- The rear end of a scooter's foot brake: the heel treads here, and it throws spray down behind the 200 mm wheel.
- Datum: a centre 1 mm above the rear axle; angles run from straight ahead over the top.
- It covers the end of a 1.5 mm steel brake plate, an arched channel with its crown at radius 121 mm, 36 mm wide at its lower edge (radius 101.5), with sides leaning in 4 degrees and 15 mm corners. The plate ends at 129 degrees. From 116 degrees on, its side edges rise, to radius 111 mm at the end.
- A 17 mm wide notch runs through the plate's crown from 101 degrees to its end.
- One M5 screw at 89 degrees passes through the plate. A liner tab lies below, its upper face at radius 117.3 mm.
- Load: 500 N from a heel. Rain, salt, frost and knocks.
- 20,000 a year.

A heel and a kerb both hit this piece, so it is injection moulded in polypropylene, which gives and doesn't rust. The grade must be an impact copolymer, because plain homopolymer turns brittle in frost. The wall is 2.5 mm throughout the shell.

The shell follows the plate's channel with 0.2 mm of play, from 102 to 130 degrees. On both sides of the notch, the steel therefore backs the plastic almost to the lip, and the heel's load passes straight into the plate.

One screw and two rivets hold it. A tongue, 16 mm wide and 2.2 mm thick in the middle (1.1 mm at its edges, under the arched crown), drops through the plate's notch and runs forward under the crown to 84.5 degrees. It fills the space between plate and liner tab exactly, and the M5 screw clamps it there through a 5.4 mm hole. The shell's front edge can't lift, because its tongue lies below the plate.

The tongue alone is too weak to hold the rear against knocks, since only its bending resists there. Even a full 16 x 2.2 mm section (12.9 mm³) yields at about 30 N/mm² x 12.9 mm³ = 390 Nmm, which is an upward pull of only 5 N on the lip, 80 mm further back. Two 4 mm stainless rivets therefore fix the shell to the plate, at 118 degrees and 13 mm to each side of the middle. They sit 55 mm ahead of the lip's end, and the shell's front edge bears on the plate 30 mm ahead of them. A pull of 100 N on the lip thus loads them with 100 N x 85 / 30 = 283 N together. On two holes of 4 x 2.5 mm that is 14 N/mm², about half the yield stress.

The rivets' heads lie on the plastic, and they are closed against the steel, over a grip of 4.2 mm. Their 4.1 mm holes are square to the surface and so lean 44 degrees outward; they are drilled in a jig after moulding, which saves two slides in the mould. The plate's designer is asked for two 4.1 mm holes on the same axes, which pass through the plate's outer face at 118 degrees, 13 mm to each side and at radius 116.9 mm.

Behind the plate, the tail sweeps upward on a 30 mm radius into a lip that stops the heel from sliding off. The side edges are trimmed in a smooth curve.

The model, in CadQuery:

```python
"""Fender tail."""

from math import cos, radians, sin, tan
import cadquery as cq

BRAKE_T = 1.5
BRAKE_EDGE = 101.5
BRAKE_CROWN = 121
BRAKE_HALF = 18
BRAKE_CORNER = 15
TAIL_T, TAIL_PLAY, TAIL_FROM, TAIL_TO, LIP_R, LIP_SWEEP = 2.5, 0.2, 102, 130, 30, 66
TAIL_CROWN, TAIL_HALF, TAIL_CORNER = (size + TAIL_PLAY + TAIL_T for size in (BRAKE_CROWN, BRAKE_HALF, BRAKE_CORNER))
TAIL_EDGE = [(-15, 101.5), (-40, 93.5), (-56, 85.5), (-70, 79.5), (-84, 77.5), (-97, 79.5), (-107, 86), (-111, 97)]  # seen from the side
TAIL_SCREW = 89
TONGUE_T = 2.2
TONGUE_HALF = 8
TONGUE_FROM = 84.5
RIVET_AT, RIVET_SIDE, RIVET_R, RIVET_LEAN, RIVET_HOLE = 118, 13, 116.9, 44, 4.1  # placed on the plate's outer face


def polar(r, angle):
    return r * cos(radians(angle)), r * sin(radians(angle))


TAB_R = BRAKE_CROWN - BRAKE_T - TONGUE_T


def mirrored(points):
    return [*points, *[(-x, y) for x, y in reversed(points)]]


def channel(half, edge, crown, corner, inset=0.0, below=0.0):
    """The filled section of a fender (across, radial), with sides that lean in by 4 degrees."""
    lean = tan(radians(4))
    side = [(half - inset + below * lean, edge - below), (half - inset - (crown - inset - edge) * lean, crown - inset)]
    outline = mirrored(side)
    return cq.Sketch().polygon([*outline, outline[0]]).vertices(">Y").fillet(corner - inset).reset()


def swept(section, start, end):
    """A section (across, radial) swept about x, between two angles from +y."""
    return (
        cq.Workplane("XY")
        .placeSketch(section)
        .revolve(end - start, (0, 0, 0), (1, 0, 0))
        .rotate((0, 0, 0), (1, 0, 0), start)
    )


def brake_section(inset=0.0):
    return channel(BRAKE_HALF, BRAKE_EDGE, BRAKE_CROWN, BRAKE_CORNER, inset)


def tail_section(inset=0.0, below=0.0):
    return channel(TAIL_HALF, BRAKE_EDGE, TAIL_CROWN, TAIL_CORNER, inset, 3 + below)


def tail_body(section):
    lip = (
        cq.Workplane("XY")
        .placeSketch(section)
        .revolve(LIP_SWEEP, (0, TAIL_CROWN + LIP_R, 0), (-1, TAIL_CROWN + LIP_R, 0))
        .rotate((0, 0, 0), (1, 0, 0), TAIL_TO)
    )
    return swept(section, TAIL_FROM, TAIL_TO).union(lip)


def tail_trim():
    """What lies under the tail's edge and behind its lip."""
    return (
        cq.Workplane("YZ")
        .moveTo(*TAIL_EDGE[0])
        .spline(TAIL_EDGE[1:], includeCurrent=True)
        .lineTo(-150, TAIL_EDGE[-1][1])
        .lineTo(-150, 40)
        .lineTo(TAIL_EDGE[0][0], 40)
        .close()
        .extrude(3 * TAIL_HALF, both=True)
    )


tail = tail_body(tail_section()).cut(tail_body(tail_section(TAIL_T, 1))).cut(tail_trim())

for inset, start, end in ((BRAKE_T, TONGUE_FROM, TAIL_FROM), (-1, TAIL_FROM, TAIL_FROM + 1.2)):  # the tongue under the plate, and its root
    tongue = brake_section(inset).push([(0, TAB_R + 10)]).rect(2 * TONGUE_HALF, 20, mode="i").reset()
    tail = tail.union(swept(tongue, start, end))

screw_y, screw_z = polar(TAB_R, TAIL_SCREW)
tail = tail.cut(cq.Workplane("XY", origin=(0, screw_y, screw_z)).circle(2.7).extrude(4, both=True))

for side in (-1, 1):  # the rivets' holes, drilled square to the surface
    across = cq.Plane((side * RIVET_SIDE, RIVET_R, 0), (0, 0, 1), (*polar(1, 90 - side * RIVET_LEAN), 0))
    hole = cq.Workplane(across).circle(RIVET_HOLE / 2).extrude(4, both=True)
    tail = tail.cut(hole.rotate((0, 0, 0), (1, 0, 0), RIVET_AT))

result = tail
```
